The two sheet-metal levers of a laboratory clamp turn on one pin. Distances are from the clamp's middle plane, the same on both sides.

- It passes through four walls, each 1.9 mm thick with a 5.2 mm hole. The inner lever's outer faces are at 20.5 mm, the outer lever's at 22.8 mm.
- It also passes through a loose tube of 5.5 mm bore between the inner walls.
- The levers load it with up to 150 N in total, shared by both sides, and swing through 21°.
- It goes in from one side after the springs are loaded, and must then stay put without pinching the walls.
- Steam at 121 °C, detergent and rinse water.
- Quantity: 5,000 a year.

Strength is no problem at 5 mm. Each side carries 75 N over the 2.3 mm between wall centres, so the bending stress is 75 × 2.3 / 12.3 = 14 MPa. The holes set the diameter, with 0.2 mm of clearance.

A headed pin would need thicker bar turned down, or a heading tool. I use a plain pin with a groove near each end for a standard E-clip, so it can enter from either side. The grooves are 4 mm across and 0.8 mm wide, and start at 23.1 mm, which leaves 0.3 mm of play at each outer wall.

The pin is 54 mm long, with 0.7 mm chamfers that help it find four holes in a row. Stainless 303 bar turns cleanly and, once passivated, stands the steam and washing.

CAD program (build123d, mm):

```python
"""Pivot pin."""

from build123d import *

SHEET = 1.9
LOWER_HALF, SIDE_PLAY = 20.5, 0.4
UPPER_HALF = LOWER_HALF + SIDE_PLAY + SHEET
PIN_D = 5
PIN_HALF = 27
PIN_CHAMFER = 0.7
END_PLAY = 0.3
GROOVE_D, GROOVE_W, GROOVE_Y = 4, 0.8, UPPER_HALF + END_PLAY

with BuildPart() as pin:
    Cylinder(PIN_D / 2, 2 * PIN_HALF)
    chamfer(pin.edges().filter_by(GeomType.CIRCLE), PIN_CHAMFER)
    with BuildSketch(Plane.XZ):
        with Locations(*((PIN_D / 2, side * (GROOVE_Y + GROOVE_W / 2)) for side in (-1, 1))):
            Rectangle(PIN_D - GROOVE_D, GROOVE_W)
    revolve(axis=Axis.Z, mode=Mode.SUBTRACT)

result = pin.part
```
